The plunger joins an air cylinder's rod to a small friction pad, which presses on a disc's rim. Distances are from the end of the parked rod.

- Rod end: 6 mm across, with an M3 thread 6 mm deep.
- Rim: 30.5 mm away. Parked, the pad must stay 2.5 to 3.5 mm clear of it.
- Pad: a cylinder 4.9 mm across and 5 mm long, replaced together with the plunger, with at least 1.5 mm of it free to wear.
- Guide: a 7 mm bronze bore round the plunger, which takes the side load.
- Thrust up to 68 N, side load up to 24 N.
- It must come off with a spanner once the guide is removed.
- Coolant mist; 400 a year plus spares.

The loads are small, so what matters is a straight, smooth shank. Free-cutting steel turns easily to a good finish, and blackening gives it some protection.

The shank is 6.95 mm, with 0.05 mm of play in the guide. It is 25.5 mm long and the pad stands out 2 mm, which makes 27.5 mm and parks the pad 3 mm from the rim. The other 3 mm of pad are glued into a 5 mm pocket, whose wall of nearly 1 mm supports it against the drag.

An M3 stud, 5.5 mm long, screws into the rod and stays clear of the bottom of its hole. A relief at its root lets the shoulder seat fully on the rod, so thrust goes through the faces and not the thread. Two flats, 6 mm across and 4 mm long, take the spanner next to the rod.

CAD program (CadQuery, mm):

```python
"""Brake plunger."""

import cadquery as cq

GUIDE_BORE = 7
SHOE_D, SHOE_L, SHOE_STUD, SHOE_AF, SHOE_FLAT_L = GUIDE_BORE - 0.05, 25.5, 5.5, 6, 4
PAD_D = 5
PAD_IN = 3


def half_section(corners):
    """The section of a round piece, from corners (diameter, z)."""
    return cq.Workplane("XZ").polyline([(d / 2, z) for d, z in corners]).close()


SHOE_RELIEF_D, SHOE_RELIEF = 2.3, (0, 2)
SHOE = [
    (2.2, SHOE_STUD),
    (3, SHOE_STUD - 0.4),
    (3, SHOE_RELIEF[1]),
    (SHOE_RELIEF_D, SHOE_RELIEF[1]),
    (SHOE_RELIEF_D, SHOE_RELIEF[0]),
    (SHOE_D - 0.6, 0),
    (SHOE_D, -0.3),
    (SHOE_D, -SHOE_L),
]

plunger = half_section(
    [(0, SHOE_STUD), *SHOE, (PAD_D, -SHOE_L), (PAD_D, PAD_IN - SHOE_L), (0, PAD_IN - SHOE_L)]
).revolve(360, (0, 0, 0), (0, 1, 0))

# spanner flats
flats = (
    cq.Workplane("XY")
    .pushPoints([(SHOE_AF, 0), (-SHOE_AF, 0)])
    .rect(SHOE_AF, SHOE_D)
    .extrude(-SHOE_FLAT_L)
)

result = plunger.cut(flats)
```
